Inside a vacuum oven's door, one of these runs above the window and one, turned over, below. It carries the sprung glass and stiffens the door against twisting. For the upper one, measured from the window's centre and, for depth, the door's face:

- The front skin's rear face is 1.5 mm deep. The liner's front face is 68.5 mm deep, with a 598 mm square opening.
- The glass's frame, 594 mm square, lies 71.5 mm deep and floats 3 mm either way. It hangs on two 8 mm bolts per ledge, 283 mm up and 283 mm either side, with springs 28 mm long between ledge and frame, 23 N each.
- Glass and frame weigh about 16 kg, on four bolts, each screwed into a pad on the ledge.
- Side panels beside the window end 249 mm up.
- Air must rise through 40 slots in the door's top, 5 x 16 mm, in five groups, centred 27 mm deep.
- Four 4.2 mm screws pass upward, 50 and 150 mm either side, 14 mm deep, into a rail that lies on the ledge, 330 mm long and reaching 22 mm deep.
- Hinge plates begin 328.5 mm out.
- 600 a year.

A tray-shaped door twists easily unless its edges become closed tubes. This strip runs from the front skin to the liner and is welded to both, so skin, rim, liner and ledge form a box above the window, and another below.

It is 2 mm DC01, laser cut, with three bends. A 22 mm flange lies on the skin. A shelf at 250 mm clears the side panels by 1 mm. An upright has its rear face 43.5 mm deep, exactly one spring's length from the glass's frame. A last flange meets the liner at the edge of its opening, 2 mm clear of the frame.

Each bolt carries 16 x 9.81 / 4 = 39 N. With the door open the springs push the frame 3 mm back, so this acts 29 + 3 = 32 mm behind the upright, or 1.3 N m. Its hole is 8.6 mm, so the 8 mm bolt passes freely and seats on the pad in front.

The 40 slots sit under those in the door's top, and the screw holes fall between the groups. The door's begin 27 - 8 = 19 mm deep. Slots like them here would lose their front 3 mm in the middle three groups, under the rail, which reaches 22 mm. The ledge's therefore run from 22 to 35 mm deep and are 6.2 mm wide, so each opens 13 x 6.2 = 80.6 mm2, against 5 x 16 = 80 mm2 in the door's top. At 10 mm pitch, 3.8 mm of metal stays between them. At 594 mm long, the ledge matches the frame and stays 31.5 mm from the hinge plates. It is powder coated after welding.

CAD program (build123d, mm):

```python
"""Door ledge."""

from build123d import *

HALF, DEPTH, HEIGHT = 335, 669, 1500
T = 1.5
FLANGE, FLANGE_SCREW = 22, HALF - 15
CLEAR = 4.8
WAIST = 820
SIDE_Y = 60
FRAME_Y = 85
BAY_X = 92
STRAP_Y, STRAP_Z = 77, (107, 380)
WALL_X = BAY_X + 2 * T
CHASSIS_Z = 140
AXIS_Z = 1160
TRIM_T = 1
TRIM_SEAM = 188
TRIM_SCREW = 277
DOOR_D = 70
LINER_Y = DOOR_D - T
GLASS_Y = 70
CHANNEL_T = 1.5
RETAINER = 297
RETAINER_T = 2
RETAINER_SCREW = 283
RETAINER_Y, LINER_IN = GLASS_Y + CHANNEL_T, RETAINER + 2
SPRING_L = 28
LEDGE_Y = RETAINER_Y - SPRING_L
LEDGE_Z = 250
LEDGE_T = 2
STILE_X = 215
VENT_Y = 28.5  # the slots begin where the door rail ends, 22 deep
STRIP_Z = 730
COVER_SCREW = 278
BULKHEAD_Y, BULKHEAD_Z, EAR_X, EAR_Z = SIDE_Y - T, (-110, 84), 294, 55
EAR_T = 3
WAY = {sign + name: Vector(*[float(sign + "1") * (name == n) for n in "xyz"]) for sign in "+-" for name in "xyz"}
UP = (Align.CENTER, Align.CENTER, Align.MIN)
CUT, BOTH = Mode.SUBTRACT, (-1, 1)


def facing(way, points, frame=Location()):
    """Places whose z axis points that way."""
    return [frame * Location(Plane(p, WAY["+y" if "x" in way else "+x"], WAY[way])) for p in points]


OVEN, STRIP = Pos(0, 0, AXIS_Z), Pos(0, 0, STRIP_Z)
HALVES, QUARTERS = [OVEN * Rot(0, a, 0) for a in (0, 180)], [OVEN * Rot(0, a, 0) for a in (0, 90, 180, 270)]
UPPER_H = HEIGHT - T - WAIST
UPPER = Pos(0, 0, WAIST + UPPER_H / 2)
SPRINGS = facing("+y", [(a * RETAINER_SCREW, LEDGE_Y, b * RETAINER_SCREW) for b in (1, -1) for a in BOTH], OVEN)
CONTACTOR = Pos(265, 500, CHASSIS_Z)
RELAY = Pos(190, 590, CHASSIS_Z) * Rot(0, 0, 180)

SCREWS = {  # tapping screws, by what they hold
    "trim": facing("-y", [(s * x, FRAME_Y - TRIM_T, s * z) for s in BOTH for x, z in
                          [(x, TRIM_SCREW) for x in (-266, 0, 266)] + [(TRIM_SCREW, 0)]
                          + [(TRIM_SCREW, a * TRIM_SEAM + b * 10) for a in BOTH for b in BOTH]], OVEN),
    "glass": [p for q in QUARTERS for p in facing("+y", [(RETAINER_SCREW, RETAINER_Y + RETAINER_T, z) for z in (-180, 0, 180)], q)],
    "right reveal": facing("-x", [(STILE_X - T, 14, z) for s in BOTH for z in (s * 60, s * 180, s * 235)], HALVES[0]),
    "upper ledge": facing("-z", [(x, 14, LEDGE_Z) for x in (-150, -50, 50, 150)], HALVES[0]),
    "upper cover": facing("+y", [(s * FLANGE_SCREW, DEPTH, z) for s in BOTH for z in (-300, 0, 300)], UPPER),
    "lower cover": facing("+y", [(s * FLANGE_SCREW, DEPTH, z) for s in BOTH for z in (120, 440, 760)]),
    "right side": facing("+x", [(HALF, y, CHASSIS_Z + 10) for y in (427, 603)] + [(HALF, STRAP_Y, z) for z in STRAP_Z]),
    "partition": facing("-x", [(WALL_X - T, STRAP_Y, z) for z in (150, 500)]),
    "chassis": facing("+z", [(WALL_X + FLANGE, y, CHASSIS_Z) for y in (430, 640)]),
    "bulkhead": facing("-y", [(s * EAR_X, BULKHEAD_Y, 0) for s in BOTH], STRIP),
    "end caps": facing("-y", [(a * EAR_X, BULKHEAD_Y - EAR_T, b * EAR_Z) for a in BOTH for b in BOTH], STRIP),
    "strip": facing("-y", [(x, BULKHEAD_Y - T, BULKHEAD_Z[0] + 9) for x in (-250, 0, 250)], STRIP),
    "strip cover": facing("+z", [(k * COVER_SCREW, 30, WAIST) for k in (-1, 0, 1)]),
    "electrics": [CONTACTOR * Pos(s * 38, 0, 1) for s in BOTH] + [RELAY * Pos(s * 23.8, 0, 3) for s in BOTH]}
for turned, drawn in (("left reveal", "right reveal"), ("lower ledge", "upper ledge")):
    SCREWS[turned] = [HALVES[1] * OVEN.inverse() * p for p in SCREWS[drawn]]


def holes(places, d, frame=Location()):
    """Holes under fasteners, in a piece that stands at `frame`."""
    with Locations([frame.inverse() * p for p in places]):
        Cylinder(d / 2, 30, mode=CUT)


def rounded(outline):
    """A polygon of (u, v, corner radius)."""
    with BuildSketch() as sketch:
        Polygon(*[p[:2] for p in outline], align=None)
        for u, v, r in outline:
            if r:
                fillet(sketch.vertices().sort_by_distance((u, v, 0))[0], r)
    return sketch.sketch


def door_vents(z, t):
    """Room air rises through pan and ledges, between the shield and the hot glass; these slots are shorter than the pan's, and wider."""
    with Locations((0, VENT_Y, z)), GridLocations(100, 1, 5, 1), GridLocations(10, 1, 8, 1):
        Box(6.2, 13, t, align=UP, mode=CUT)


with BuildPart() as ledge:
    with BuildSketch(Plane.YZ):
        y, z, t = LEDGE_Y, LEDGE_Z, LEDGE_T
        add(rounded([(T, z - 20, 0), (T + t, z - 20, 0), (T + t, z, t), (y, z, 2 * t), (y, LINER_IN, t), (LINER_Y, LINER_IN, 0),
                     (LINER_Y, LINER_IN + t, 0), (y - t, LINER_IN + t, 2 * t), (y - t, z + t, t), (T, z + t, 2 * t)]))
    extrude(amount=RETAINER, both=True)
    door_vents(LEDGE_Z, LEDGE_T)
    holes(SCREWS["upper ledge"], CLEAR, OVEN)
    holes(SPRINGS, 8.6, OVEN)

result = ledge.part
```
